In a 630 A disconnector, two swinging copper blades close over the faces of this fixed tongue. Datum is the front face of its 4 mm terminal plate, at the centre of a slot for a 4 mm thick, 45 mm high tenon. Behind the plate is a recess 49 x 9 mm and 2 mm deep. Closed blades cover the zone from 26 to 66 mm in front of the plate, up to 8.5 mm above the centre. They hinge 44 mm in front and 90.5 mm below, and press with 130 N each. When open they stand 3.6 mm apart. Steel spacers between them come to within 57 mm of the plate. Fault current pushes sideways with 175 N, 44 mm out. The joint must carry both force and current. Quantity: 15,000 a year.

Blades 3.6 mm apart have to climb onto a 4 mm tongue. Its front edge is therefore ground on both faces at 8° to a 2.4 mm land, a ramp nearly 6 mm long.

The tongue is blanked from 4 mm ETP copper and tinned. The 45 x 4 mm tenon gives 3.5 A/mm². The fault load bends it to 175 × 44 / (45 × 4² / 6) = 64 MPa, which half-hard copper takes.

Shoulders 47 mm high seat on the plate. Behind it the tenon is spread to a head 46 x 6 mm and 1.2 mm thick, which fits the recess and takes the pull. Solder then carries the current.

The tongue reaches 56 mm, 1 mm short of the spacers at their closest, so the blades overlap it by 30 mm. Its top edge slopes down toward the front, where copper above the blades would carry nothing.

CAD program (CadQuery, mm):

```python
"""Contact tongue. x points forward from the plate, y up and z across the thickness.

The datum, on the plate's front face at the slot's centre, lies at (56, 45.5, 0).
"""

from math import radians, tan
import cadquery as cq

BOTH = (1, -1)
SEAT_F = 52
PLATE_T = 4
FACE_F = SEAT_F + PLATE_T
TONGUE_T, ROOT_H, ROOT = 4, 45.5, 47
TENON = 45
RIVET = (1.2, 46, 6)
LEAD_LAND, LEAD_ANGLE = 2.4, 8  # bevel that spreads the blades
CONTACT_F = 112  # front edge of the contact tongue

ROOT_IN, ROOT_OUT = ROOT_H - ROOT / 2, ROOT_H + ROOT / 2
CONTACT_TONGUE = [
    (FACE_F, ROOT_OUT),
    (FACE_F, ROOT_H + TENON / 2),
    (SEAT_F, ROOT_H + TENON / 2),
    (SEAT_F, ROOT_H - TENON / 2),
    (FACE_F, ROOT_H - TENON / 2),
    (FACE_F, ROOT_IN),
    (CONTACT_F, ROOT_IN),
    (CONTACT_F, 57),
    (68, ROOT_OUT),
]


def bevels(f, inward, thickness, land, slope):
    """Section of what is taken off both faces at an upright edge."""
    run = (thickness - land) / 2 / tan(radians(slope))
    section = cq.Workplane("XZ")
    for s in BOTH:
        section = section.polyline(
            [(f + inward * run, s * thickness / 2), (f, s * land / 2), (f, s * thickness / 2)]
        ).close()
    return section


def contact_blank():
    lead = bevels(CONTACT_F, -1, TONGUE_T, LEAD_LAND, LEAD_ANGLE).extrude(-ROOT_OUT)
    return (
        cq.Workplane("XY")
        .polyline(CONTACT_TONGUE)
        .close()
        .extrude(TONGUE_T / 2, both=True)
        # the three corners in front of the shoulders
        .edges("|Z")
        .edges(
            cq.selectors.BoxSelector(
                (FACE_F + 1, ROOT_IN - 1, -TONGUE_T), (CONTACT_F + 1, ROOT_OUT + 1, TONGUE_T)
            )
        )
        .fillet(2)
        .cut(lead)
    )


rivet = cq.Workplane("XY").box(*RIVET).translate((SEAT_F - RIVET[0] / 2, ROOT_H, 0))

result = contact_blank().union(rivet)
```
